The user sets a mower's cutting height by pulling a springy steel lever about 17 mm sideways with some 20 N, swinging it with up to 80 N, and letting it spring back. This part is the hand grip on that lever, used outdoors with wet or gloved hands, and 50,000 are made a year. Measured from the lever's pivot, the lever is a flat strip 2 mm thick and 22 mm wide that ends at 228 mm, with holes for two M6 bolts, 10 mm from one edge, at 200 and 218 mm; the grip lies on its outer face.

The hand pulls outward and pushes across the lever, so the grip is a crossbar that fingers can hook behind. It is 138 mm wide, 19 mm deep and 25 mm high, and stands beyond the lever's end.

A flat frame widens from 30 mm at the bolts to 126 mm at the bar and carries the swing force into them. At 80 N, about 51 mm beyond the middle of the bolts, that is 4.1 N·m, which with the push itself puts up to some 270 N on a bolt, so I mould it in glass-filled nylon, PA6-GF30. The bolts clamp a 3 mm floor, and the nuts sit inside the frame's 11 mm rim.

Walls are 2.5 mm, but about 1.5 mm behind the bar's grooves and 4.5 mm between the frame's window and the hollow of the bar. The bar is hollow from the lever's side and the frame from the other, so both come out along the mould's pull. Four grooves along the bar's far face give wet fingers a hold for the outward pull; they need one slide. The swing's push runs along them, so for that the hand bears on the bar's end.

CAD program (CadQuery, mm):

```python
"""Height grip."""

import math
import cadquery as cq


def both(half):
    """An outline, from its half on one side of the x axis."""
    return [*half, *((x, -y, *rest) for x, y, *rest in reversed(half) if y)]


WALL = 2.5
DRAFT = 1
M6_HOLE = 6.6
GRIP_BOLTS = (200, 218)


def sketch(corners, inset=0, z=0):
    """A wire through clockwise corners (x, y) or (x, y, radius), moved in by inset."""
    points = [cq.Vector(*c[:2]) for c in corners]
    bends = []
    for i, (x, y, *radius) in enumerate(corners):
        u = (points[i] - points[i - 1]).normalized()
        v = (points[(i + 1) % len(points)] - points[i]).normalized()
        k = 1 + u.dot(v)
        corner = points[i] + cq.Vector(u.y + v.y, -u.x - v.x) * (inset / k)
        setback = (radius[0] - inset) * u.cross(v).Length / k if radius else 0
        bends.append((corner - u * setback, corner + v * setback, setback))

    start = bends[-1][1]
    outline = cq.Workplane("XY", origin=(0, 0, z)).moveTo(start.x, start.y)
    for begin, end, setback in bends:
        outline = outline.lineTo(begin.x, begin.y)
        if setback:
            outline = outline.tangentArcPoint((end.x, end.y), relative=False)
    return outline.close().val()


def pad(corners, start, end, taper=0, inset=0):
    """A solid on an outline from start to end, drawing in by taper."""
    draw = (end - start) * math.tan(math.radians(taper))
    wires = [sketch(corners, inset, start), sketch(corners, inset + draw, end)]
    return cq.Workplane(obj=cq.Solid.makeLoft(wires, True))


def grip_bar(t=0):
    bar = pad(both([(251, 64, 4), (270, 69, 6)]), -t, 25 - t, DRAFT, inset=t)
    return bar.faces(">Z").edges().fillet(3.5 - t)


frame = both([(188, 15, 4), (212, 18), (232, 54, 12), (256, 63)])
window = both([(231, 24, 3), (238, 42, 3), (249, 46)])

# The recess leaves a wall around the frame and around the window
recess = pad(frame, 3, 11, -DRAFT, inset=WALL).cut(
    pad(window, 3, 11, DRAFT, inset=-WALL)
)

grip = (
    pad(frame, 0, 11, DRAFT)
    .cut(recess)
    .cut(pad(window, 0, 11, -DRAFT))
    .union(grip_bar())
    .cut(grip_bar(t=WALL))
)

# Grooves across the front of the bar
for z in (6, 10.5, 15, 19.5):
    grip = grip.cut(
        cq.Workplane("XY", origin=(268.8, 0, z)).box(
            275 - 268.8, 116, 2, centered=(False, True, True)
        )
    )

grip = grip.cut(
    cq.Workplane("XY")
    .pushPoints([(r, 0) for r in GRIP_BOLTS])
    .circle(M6_HOLE / 2)
    .extrude(3)
)

result = grip
```
